- Links a bevel gear to a spur gear in a robot's wrist. Each wrist has two such places.
- Positions along the shaft, from the bevel's apex:
  - bevel gear, bore 20 with a 6 mm keyway, 21.5 to 46.5; its mesh is set by shims, so it must not shift;
  - ball bearing 30 x 42 x 7 on the bevel gear's hub, at 39 to 46, against a shoulder of the gear at 39;
  - ball bearing 20 x 42 x 12, at 92 to 104;
  - spur gear, bore 20 with a 6 mm keyway, 104 to 125, fitted last from the outer end.
- The housing round it has a 38 mm bore between the two bearings, from 46 to 91.9. Their outer rings slide in wider seats, and the ends of this bore stop them. A cover begins at 130.
- Torque 15 N m lasting and 33 N m peak, reversing, up to 2,800 rpm, in grease.
- 600 a year.

Everything on this shaft is placed from one 25 mm collar, which runs from 46.5 to 92. The bevel gear is clamped against one end of it and the outer ball bearing is pressed against the other. The bevel's thrust always points away from the apex, and the bearing on its hub takes it, so the bevel keeps its shimmed position. The outer bearing lets the shaft move only 0.1 mm the other way.

An M8 thread in the inner end takes the clamping screw. The shaft starts at 23, which is 1.5 mm short of the gear's face, so a cap under the screw pulls on the gear and not on the shaft.

The spur gear carries no thrust. It slides on from outside against the bearing, and a circlip at 125 keeps it there. The shaft ends at 128, inside the cover.

Two 20 mm long keyways lie on the same side, so both are milled in one setting. At 20 mm, 33 N m makes about 21 MPa. Quenched and tempered 42CrMo4 bar keeps the keyways from wearing as the drive reverses. The bearing seat is ground.

The part in CadQuery (millimetres):

```python
"""Cross shaft."""

import cadquery as cq

SLIP = 0.04
K5 = 0.012
PITCH = {3: 0.5, 4: 0.7, 5: 0.8, 6: 1, 8: 1.25, 10: 1.5, 12: 1.75, 16: 2, 20: 2.5}
TAP_DRILL = {3: 2.5, 4: 3.3, 5: 4.2, 6: 5, 8: 6.8, 10: 8.5, 12: 10.2, 16: 14, 20: 17.5}
KEY_LENGTH = 20
KEY_WIDTH, KEY_HEIGHT, KEY_SUNK = 6, 6, 3.5

B6004 = (20, 42, 12)
CHEEK_Y = (72, 104)
WRIST_SPUR_Y = (106, 125)
CARTRIDGE_Y = (39, CHEEK_Y[1] - B6004[2], CHEEK_Y[1])
CIRCLIP_GROOVE = 19
CIRCLIP_SLOT = 1.3
SMALL_HUB = (31, 39, 46.5)  # faces, measured from the apex
END_TAP, END_THREAD = 8, 21


def steps_profile(steps, chamfer_by=0.5):
    """The (radius, z) corners of a row of diameters, from low z to high, with both ends chamfered."""
    points = [(d / 2, z) for d, *span in steps for z in span]
    (r0, z0), (r1, z1) = points[0], points[-1]
    return [(r0 - chamfer_by, z0), (r0, z0 + chamfer_by), *points[1:-1], (r1, z1 - chamfer_by), (r1 - chamfer_by, z1)]


CROSS_Y, CROSS_KEYS = (23, WRIST_SPUR_Y[1] + 3), (35, CHEEK_Y[1] + 10.5)
CROSS_STEPS = [
    (B6004[0] - SLIP, CROSS_Y[0], SMALL_HUB[2]),
    (25, SMALL_HUB[2], CARTRIDGE_Y[1]),
    (B6004[0] + K5, *CARTRIDGE_Y[1:]),
    (B6004[0] - SLIP, CHEEK_Y[1], WRIST_SPUR_Y[1]),
    (CIRCLIP_GROOVE, WRIST_SPUR_Y[1], WRIST_SPUR_Y[1] + CIRCLIP_SLOT),
    (B6004[0] - SLIP, WRIST_SPUR_Y[1] + CIRCLIP_SLOT, CROSS_Y[1]),
]

shaft = (
    cq.Workplane("XZ")
    .polyline([(0, CROSS_Y[0]), *steps_profile(CROSS_STEPS), (0, CROSS_Y[1])])
    .close()
    .revolve(360, (0, 0), (0, 1))
)

# In the shaft's lower end, for the screw that clamps a mitre gear to its shoulder.
lower_end = cq.Workplane("XY", origin=(0, 0, CROSS_Y[0]))
shaft = shaft.cut(lower_end.circle(END_TAP / 2).extrude(END_THREAD))
shaft = shaft.cut(lower_end.circle(TAP_DRILL[END_TAP] / 2).extrude(END_THREAD + 3 * PITCH[END_TAP]))

for z in CROSS_KEYS:
    # The floor of a keyway on the +x side of the shaft.
    key_floor = cq.Plane((B6004[0] / 2 - KEY_SUNK, 0, z), (0, 0, 1), (1, 0, 0))
    shaft = shaft.cut(cq.Workplane(key_floor).slot2D(KEY_LENGTH, KEY_WIDTH).extrude(KEY_HEIGHT))

result = shaft
```
